A spray nozzle hangs below each of four rotor arms on a drone. Design the rod between the flexible mount at the top and the nozzle's holder at the bottom.

Heights are below the arm's axis. The mount is a silicone socket for a 16 mm rod, from 79 mm up to a stop at 64 mm; a soft bead inside it, 2.5 mm wide and 0.4 mm high, sits 2.5 mm below that stop, and a band squeezes the socket from outside. The holder clamps 16 mm as well, over 11 mm, and its floor is at 182 mm.

A 6 mm hose comes down from the mount to the nozzle. The nozzle's hose port, 12 mm across, stands up through the holder to 164 mm.

Stalks can catch the nozzle's tip, at 244 mm, with 20 N. Chemicals run down the outside. 8,000 a year.

The hose and the nozzle's 12 mm port have to go inside, so the rod is a tube. With 16 mm outside, a 1 mm wall leaves a 14 mm bore and 1 mm round the port.

A snag of 20 N at the tip bends the rod most where it leaves the silicone, 165 mm higher: 3.3 N m. The section modulus is 166 mm³, so the stress is 20 MPa, a small fraction of what 6061-T6 bears. The mount will give way long before the rod does.

It is sawn from drawn tube to 118 mm, which fills the distance from stop to floor. A groove 2.5 mm wide and 15.2 mm in diameter, turned 2.5 mm below the top end, takes the mount's bead and keeps the rod from pulling out. The wall is down to 0.6 mm there, but that place is deep in the socket, where little bending is left. Anodising follows the turning, so the groove is protected too.

CAD program (build123d, mm):

```python
"""Drop rod. z = 0 is its lower end, 182 mm below the arm's axis, and z points up."""

from build123d import *

CUT = Mode.SUBTRACT
ROD_D = 16
ROD_WALL = 1
ROD_L = 118
GROOVE_D, GROOVE_W, GROOVE_FROM = 15.2, 2.5, 2.5  # in the rod, for the mount's bead


def level(z):
    return Plane.XY.offset(z)


def disc(d, bore=0):
    with BuildSketch() as shape:
        Circle(d / 2)
        if bore:
            Circle(bore / 2, mode=CUT)
    return shape.sketch


def make_tube(d, wall, length):
    with BuildPart() as tube:
        extrude(disc(d, d - 2 * wall), length)
    return tube.part


with BuildPart() as rod:
    add(make_tube(ROD_D, ROD_WALL, ROD_L))
    extrude(level(ROD_L - GROOVE_FROM) * disc(ROD_D + 1, GROOVE_D), -GROOVE_W, mode=CUT)

result = rod.part
```
